- Floor between a toaster's hot chamber and its electrical bay. A crumb tray slides on it from the front.
- Positions: x from the centre plane, y from the toaster's front, z from the counter.
- Tray: underside at z 223, rim 8 mm high; pushed home, its rear edge is at y 326 and must be stopped there.
- Side walls: inner faces x ±94. Screws of 4.2 mm come through them at y 90 and 280, z 211, and go on into a heat shield whose sides lie at x ±93.
- Other screw tips enter at z 211: left at y 185 and 215, right at y 185.
- Control panel: back face y 21, top edge z 217; its side flanges reach y 40. No gap may open above it.
- A heating element at about 700 °C runs 43 mm above the deck.
- 3,000 a year, made without special press tools.

Heat and crumbs call for stainless steel, and the lack of press tools for a folded part: 1 mm 304, laser cut and bent.

The sides turn down by 20 mm against the walls. Their 5 mm holes let the four main screws pass on into the heat shield, so one set of screws holds both. Three more holes clear the other screw tips.

At the rear, the sheet turns up by 9 mm. Its inner face is at y 326 and stands as high as the tray's 8 mm rim, so it stops the tray without a separate part.

The front turns down by 10 mm and laps 4 mm behind the top of the control panel. The side flanges start at y 43, behind those of the panel. Ahead of them, the flat sheet widens to 0.3 mm from each wall to close the corners over the controls. The lip and its bend are as wide, 187.4 mm: at 183 mm, the width between the side bends, they would leave a gap of 2.5 mm to the wall at each end. The heat shield's sides stand up to z 219, and the lip reaches down to z 213, so a shield that is slid in from the front must pass 7 mm low and be lifted once its sides are behind the lip.

CAD program (CadQuery, mm):

```python
"""Deck."""

import cadquery as cq

T, R = 1, 1.5
B = R + T  # from a square corner to the start of its bend
FLANGE, LIP = 20, 10
CLEAR = 5
MOUTH = 94
WALL = MOUTH + T  # outer face of an inner wall
DECK_Z = 223
PANEL_Y = 20
BASE_Y = 43
TRAY_END = 326
TRAY_RIM = 8
RUN_ON_Y = 200
RUN_ON_HOLES = 30

DECK_SCREWS = [(90, DECK_Z - 12), (280, DECK_Z - 12)]
SCREW_TIPS = [(RUN_ON_Y + k * RUN_ON_HOLES / 2, DECK_Z - 12) for k in (-1, 1)]  # these pass the flanges of deck and heat shield

x, rear = MOUTH - B, TRAY_END - R
front = PANEL_Y + T

# the top with its side flanges
deck = (
    cq.Workplane("XZ", origin=(0, rear, 0))
    .moveTo(-MOUTH, DECK_Z - FLANGE)
    .lineTo(-MOUTH, DECK_Z - B)
    .tangentArcPoint((-x, DECK_Z), relative=False)
    .lineTo(x, DECK_Z)
    .tangentArcPoint((MOUTH, DECK_Z - B), relative=False)
    .lineTo(MOUTH, DECK_Z - FLANGE)
    .lineTo(MOUTH - T, DECK_Z - FLANGE)
    .lineTo(MOUTH - T, DECK_Z - B)
    .tangentArcPoint((x, DECK_Z - T), relative=False)
    .lineTo(-x, DECK_Z - T)
    .tangentArcPoint((T - MOUTH, DECK_Z - B), relative=False)
    .lineTo(T - MOUTH, DECK_Z - FLANGE)
    .close()
    .extrude(rear - BASE_Y)
)

# the front of the top and its lip; their width shuts the corners over the controls
lip = (
    cq.Workplane("YZ")
    .moveTo(BASE_Y - 1.5, DECK_Z)
    .lineTo(front + B, DECK_Z)
    .tangentArcPoint((front, DECK_Z - B), relative=False)
    .lineTo(front, DECK_Z - LIP)
    .lineTo(front + T, DECK_Z - LIP)
    .lineTo(front + T, DECK_Z - B)
    .tangentArcPoint((front + B, DECK_Z - T), relative=False)
    .lineTo(BASE_Y - 1.5, DECK_Z - T)
    .close()
    .extrude(MOUTH - 0.3, both=True)
)

# joins the front to the rest of the top, between the reliefs of the side bends
neck = (
    cq.Workplane("XY")
    .box(2 * x, 1.5, T, centered=(True, False, False))
    .translate((0, BASE_Y - 1.5, DECK_Z - T))
)

# the crumb tray's stop
stop = (
    cq.Workplane("YZ")
    .moveTo(rear - B, DECK_Z - T)
    .lineTo(rear, DECK_Z - T)
    .tangentArcPoint((TRAY_END + T, DECK_Z + R), relative=False)
    .lineTo(TRAY_END + T, DECK_Z + TRAY_RIM)
    .lineTo(TRAY_END, DECK_Z + TRAY_RIM)
    .lineTo(TRAY_END, DECK_Z + R)
    .tangentArcPoint((rear, DECK_Z), relative=False)
    .lineTo(rear - B, DECK_Z)
    .close()
    .extrude(x - 3, both=True)
)

# screw holes through both flanges, and one more through the left flange
both_walls = (
    cq.Workplane("YZ")
    .pushPoints(DECK_SCREWS + SCREW_TIPS[:1])
    .circle(CLEAR / 2)
    .extrude(WALL, both=True)
)
left_wall = (
    cq.Workplane("YZ")
    .pushPoints(SCREW_TIPS[1:])
    .circle(CLEAR / 2)
    .extrude(-WALL)
)

result = deck.union(neck).union(lip).union(stop).cut(both_walls).cut(left_wall)
```
